This is the left half of a walking toy's hip frame; the right half meets it at the middle plane. 100,000 a year. Datum: the waist axis at crankshaft height.

- Crankshaft: 3 mm, runs sideways through the datum; its eccentric starts 28.9 mm out. Its bevel pinion, 12 mm across, turns inside this half and reaches 10.2 mm out.
- Fixed hip rod: 5 mm, 7 mm ahead and 10.4 below; the leg's hub starts 23 mm out.
- Fixed bar rod: 3 mm, 9.5 behind and 8.9 below; the bar starts 26.8 mm out.
- Both rods have a knurled seat, 0.4 mm thicker, from 10.4 to 14.4 mm out.
- The torso turns on the frame with a 20.3 mm hole, 8.7 to 12.4 mm up, and mustn't lift off.
- Upright on the waist axis: a 20 mm bevel gear up to 7.1 mm, its 6 mm hub up to 9.5 mm, a 7.5 mm collar above it, and a 14 mm ring gear hub from 13.8 mm up.
- A 4 mm plunger and its spring press on that hub from the left, 16.6 mm up; they need 24.4 mm from the axis.
- The belt has ribs 7 mm out, ahead and behind, with grooves 0.5 to 2.3 mm up whose floors lie 18.2 mm from the middle.
- Worst load, 32 mm out: 630 N on the hip rod, 560 N the opposite way on the crankshaft.

The bevel gear and the collar lie below and above the bearing of the 6 mm hub, and both are wider than it, so the frame splits through the waist axis and closes round them. It is moulded in ABS: a box 32 mm long with 1.6 mm walls and a 1.2 mm roof, and a 20 mm neck with a 30 mm flange that traps the torso.

The loads act 32 mm out, so three tubes carry the shafts almost to the legs, ending 0.2 to 0.3 mm short of hub, bar and eccentric. The 630 N and 560 N oppose each other; 1.8 mm webs join the tubes, so that together they pass on the 70 N difference and a twist of 560 N × 12.5 mm = 7 N m to the box.

The crankshaft's bore is 3.15 mm. The two rods stand still, so their knurls, 5.4 and 3.4 mm across, are pressed into seats of 5.37 and 3.37 mm at the inner end. If the bar tube's tapered bore ran on through the seat, it would be 3.44 mm wide at the inner end, and the knurl would grip over only 2.1 of its 4 mm. So the taper ends 14.9 mm out, where it is 3.35 mm wide, and the seat runs straight at 3.37 mm from there to the lead-in at the inner end. The lead-in takes 0.4 mm, so the knurl grips over 3.6 mm. A blind tube takes spring and plunger. A tongue 1.6 mm thick enters the belt's grooves, and two bosses take 2.6 mm screws from the other half.

The model, in build123d:

```python
"""Hip frame left. z = 0 is the floor, 138.4 mm below the brief's datum; +x is left and -y ahead."""

import math
from functools import cache
from build123d import *

WALL = 1.6
DRAFT = 1.0
RIB_DRAFT = 0.6
PLAY = 0.2
LEAD_IN = 0.4
PILOT_D = 2.05
CLEAR_D = 2.9
PILOT_DEPTH = 20
BOSS_D, WELL_D, WELL_BORE, SPIGOT, WELL_FLOOR = 5.2, 8.2, 5.5, 1.0, 1.6
THROUGH = 45  # ribs and posts are drawn this far from the seam, and end at the skin
OUTER, INNER = 1, -1  # halves that part on Plane.YZ: OUTER is the left one, INNER the right
LEG_X = 32
HIP_Z = 128
CRANK_Z = 138.4
HIP_Y, BAR_Y, BAR_RISE = -7, 9.5, 1.5  # the body's weight stays between the leg's and the bar's pivots, so both keep to one side of their play
WAIST_D = 20
WAIST_FLANGE_D = 30
WAIST_Z = 146.9
WAIST_FLANGE = (151.2, 153.2)
WAIST_TOP = 158.4
SHAFT_D = 3
SEAT_STEP = 0.4
RUN = 0.15
CLOSE_RUN = 0.1
POST_GRIP = 0.03
HUB_D = 6
RING_HUB_D = 14
SPINDLE_COLLAR_Z = 147.9
DETENT_Z = 155
DETENT_D = 4
DETENT_TUBE_D = 6.6
DETENT_FLOOR = 24.4
FRAME_X, FRAME_Y, FRAME_Z, FRAME_ROOF = 12, 16, 116.5, 145.7
FRAME_SCREWS = [(-10.5, 136), (10.5, 136)]
TONGUE_Z = (139, 140.6)
CRANK_TUBE_D, HIP_TUBE_D, BAR_TUBE_D, TUBE_WEB = 9.4, 8, 5.8, 1.8  # the frame's bearing tubes and the webs between them
HIP_ROD_D = 5
ROD_SEAT_L = 4
CRANK_X = 28.9
LEVER_HUB = 18
BAR_T = 2
BAR_X = 3.2


def lean(height, angle=DRAFT):
    return abs(height) * math.tan(math.radians(angle))


def polar(r, angle, about=(0, 0)):
    return about[0] + r * math.cos(math.radians(angle)), about[1] + r * math.sin(math.radians(angle))


def bearing_to(a, b):
    return math.degrees(math.atan2(b[1] - a[1], b[0] - a[0]))


def frame(plane, at=(0, 0), angle=0):
    """The same plane with its origin at `at` and its x turned by angle."""
    return Plane(plane.from_local_coords(at), plane.x_dir * math.cos(math.radians(angle)) + plane.y_dir * math.sin(math.radians(angle)), plane.z_dir)


UPRIGHT_YZ = frame(Plane.YZ, angle=90)


def drafted(outline, plane, h0, h1, draft=DRAFT):
    """A prism from height h0 to h1 over the plane. outline(grow) gives its section, which grows by the draft on the way."""
    return Solid.make_loft([plane.offset(h) * outline(grow) for h, grow in ((h0, 0), (h1, math.copysign(lean(h1 - h0, abs(draft)), draft)))], ruled=True)


def block(plane, u0, u1, v0, v1, h0, h1, draft=DRAFT):
    return drafted(lambda g: Wire.make_polygon([(u0 - g, v0 - g), (u1 + g, v0 - g), (u1 + g, v1 + g), (u0 - g, v1 + g)]), plane, h0, h1, draft)


def prism(sketch, plane, h0, h1, draft=DRAFT):
    """A sketch of lines and arcs, extruded from h0 to h1; it grows by the draft on the way."""
    with BuildPart() as body:
        extrude(plane.offset(h0) * sketch.face(), amount=abs(h1 - h0), dir=plane.z_dir * math.copysign(1, h1 - h0), taper=-draft)
    return body.part


def polygon(points):
    with BuildSketch() as sketch:
        turning = sum(a[0] * b[1] - b[0] * a[1] for a, b in zip(points, [*points[1:], points[0]]))
        Polygon(*(points if turning > 0 else points[::-1]), align=None)
    return sketch.sketch


def rounded(at, width, height, radius):
    with BuildSketch() as sketch:
        with Locations(at):
            RectangleRounded(width, height, radius)
    return sketch.sketch


def post(plane, at, d, h0, h1, draft=DRAFT):
    """A round post or core pin, d across at h0."""
    place = Plane(plane.from_local_coords((*at, h0)), plane.x_dir, plane.z_dir * math.copysign(1, h1 - h0))
    if not draft:
        return Solid.make_cylinder(d / 2, abs(h1 - h0), place)
    return Solid.make_cone(d / 2, d / 2 + math.copysign(lean(h1 - h0, abs(draft)), draft), abs(h1 - h0), place)


def turned(profile, plane=Plane.XY, side=0):
    """Points (along, radius) revolved about the plane's x; with side, only the half on that side of it."""
    return Solid.revolve(plane * polygon(profile).face(), 180 if side else 360, Axis(plane.origin, plane.x_dir * (side or 1)))


def depth_of(form, plane, side, at):
    """How far the skin stands from the parting plane at that place."""
    start = plane.from_local_coords((*at, 0))
    return max((point - start).dot(plane.z_dir * side) for point, _ in form.find_intersection_points(Axis(start, plane.z_dir * side)))


def hollow(outside, room, ribs=()):
    """A shell: the outside, less the room that its ribs and bosses leave free."""
    with BuildPart() as free:
        add(room)
        for rib in ribs:
            add(rib, mode=Mode.SUBTRACT)
    with BuildPart() as shell:
        add(outside)
        add(free.part, mode=Mode.SUBTRACT)
    return shell.part


def screw_post(plane, side, at, takes_head, joint=0.0):
    """The boss that a screw bites in, or the well that takes its head. They meet at `joint`, measured into the boss's half."""
    if takes_head:
        return post(plane, at, WELL_D, -side * joint, side * THROUGH, RIB_DRAFT)
    return post(plane, at, BOSS_D, side * (joint - SPIGOT), side * THROUGH, RIB_DRAFT)


def finish_screw_post(outside, plane, side, at, takes_head, joint=0.0):
    """Adds what stands past the seam, and cores the post."""
    tip = -joint if takes_head else joint - SPIGOT
    if tip < 0:
        add(post(plane, at, WELL_D if takes_head else BOSS_D, side * tip, 0, RIB_DRAFT))
    if takes_head:
        add(post(plane, at, BOSS_D + 0.2, side * (tip + SPIGOT), side * (tip - 0.1), 8), mode=Mode.SUBTRACT)
        add(post(plane, at, CLEAR_D, side * tip, side * (tip + 4), 0), mode=Mode.SUBTRACT)
        add(post(plane, at, WELL_BORE, side * (tip + SPIGOT + WELL_FLOOR), side * 60, RIB_DRAFT), mode=Mode.SUBTRACT)
    else:
        floor = min(min(depth_of(outside, plane, side, polar(1.2, a, at)) for a in (0, 90, 180, 270)) - 1.6, tip + PILOT_DEPTH)
        add(post(plane, at, PILOT_D + 0.08, side * (tip - 0.2), side * floor, -RIB_DRAFT), mode=Mode.SUBTRACT)


def add_lead_in(plane, at, d, mouth, way):
    """A chamfer round a hole's mouth; way points out of the hole."""
    add(post(plane, at, d, mouth - way * LEAD_IN, mouth + way * 0.05, 45), mode=Mode.SUBTRACT)


HIP_AT, BAR_AT, CRANK_AT = (HIP_Y, HIP_Z), (BAR_Y, HIP_Z + BAR_RISE), (0, CRANK_Z)
BAR_ROD_END = LEG_X - BAR_X
FRAME_INSIDE = FRAME_X - WALL
NECK_FLOOR, NECK_CEILING = SPINDLE_COLLAR_Z - PLAY, DETENT_Z - DETENT_TUBE_D / 2
FRAME_TUBES = [(CRANK_AT, CRANK_TUBE_D, CRANK_X - 0.3, SHAFT_D), (HIP_AT, HIP_TUBE_D, LEG_X - LEVER_HUB / 2 - PLAY, HIP_ROD_D), (BAR_AT, BAR_TUBE_D, BAR_ROD_END - BAR_T - PLAY, SHAFT_D)]


@cache
def frame_form(side, wall=0.0):
    share = wall / WALL
    roof, r = WAIST_Z - share * (WAIST_Z - FRAME_ROOF), WAIST_D / 2 - wall
    floor, top = (WAIST_Z + share * (NECK_FLOOR - WAIST_Z), NECK_CEILING + WALL - wall) if wall else (WAIST_Z - 1, WAIST_TOP)
    with BuildPart() as form:
        add(prism(rounded((0, (FRAME_Z + wall + roof) / 2), 2 * (FRAME_Y - wall), roof - FRAME_Z - wall, 3 - wall), Plane.YZ, 0, side * (FRAME_X - wall), -RIB_DRAFT))
        add(turned([(floor - 0.1, 0), (floor + 0.15, r), (top - 0.3, r), (top, 0)], UPRIGHT_YZ, side))
        if not wall:
            add(post(Plane.XY, (0, 0), WAIST_FLANGE_D, WAIST_FLANGE[0] - 1, WAIST_FLANGE[1] + 1, 0) & block(Plane.YZ, -20, 20, *WAIST_FLANGE, 0, side * 20, -RIB_DRAFT))
    return form.part


def frame_openings():
    """Bearings for the ring gear's hub and the bevel gear's, half in each shell."""
    return [post(Plane.XY, (0, 0), RING_HUB_D + PLAY, NECK_CEILING - 1, WAIST_TOP + 1, 0), post(Plane.XY, (0, 0), HUB_D + RUN, 144, 149, 0)]


side = OUTER

takes_head = side == INNER
with BuildPart() as outside:
    add(frame_form(side))
    for (at, d, reach, _), (to, _, next_reach, _) in zip(FRAME_TUBES, [*FRAME_TUBES[1:], FRAME_TUBES[0]]):
        add(post(Plane.YZ, at, d, side * reach, side * (FRAME_X - 1), RIB_DRAFT))
        web = frame(Plane.YZ, at, bearing_to(at, to))
        add(block(web, 0, math.dist(at, to), -TUBE_WEB / 2, TUBE_WEB / 2, side * (min(reach, next_reach) - 0.5), side * (FRAME_X - 1), RIB_DRAFT))
    add(block(Plane.YZ, -FRAME_Y - 2, FRAME_Y + 2, *TONGUE_Z, 0, side * (FRAME_X - 1.5), -RIB_DRAFT))
    if side == OUTER:
        add(post(Plane.YZ, (0, DETENT_Z), DETENT_TUBE_D, DETENT_FLOOR + 1.4, WAIST_D / 2 - 2, RIB_DRAFT))
with BuildPart() as shell:
    add(hollow(outside.part, frame_form(side, WALL), [screw_post(Plane.YZ, side, at, takes_head) for at in FRAME_SCREWS]))
    add(frame_openings(), mode=Mode.SUBTRACT)
    for at in FRAME_SCREWS:
        finish_screw_post(frame_form(side), Plane.YZ, side, at, takes_head)
    for at, _, reach, d in FRAME_TUBES:
        bore = d + (RUN if at == CRANK_AT else CLOSE_RUN)
        seated = side == OUTER and at != CRANK_AT
        # a fixed rod's tapered bore ends within the straight seat; further in it would grow wider than the bar rod's knurl
        end = FRAME_INSIDE + (ROD_SEAT_L if seated else -0.2)
        add(post(Plane.YZ, at, bore, side * reach, side * end, RIB_DRAFT), mode=Mode.SUBTRACT)
        if seated:
            bore = d + SEAT_STEP - POST_GRIP
            add(post(Plane.YZ, at, bore, FRAME_INSIDE - 0.2, FRAME_INSIDE + ROD_SEAT_L + 0.5, 0), mode=Mode.SUBTRACT)
        add_lead_in(Plane.YZ, at, bore, side * FRAME_INSIDE, -side)
    if side == OUTER:
        # a blind bore for the detent and its spring
        add(post(Plane.YZ, (0, DETENT_Z), DETENT_D - 0.05, DETENT_FLOOR, 0, RIB_DRAFT), mode=Mode.SUBTRACT)

result = shell.part
```
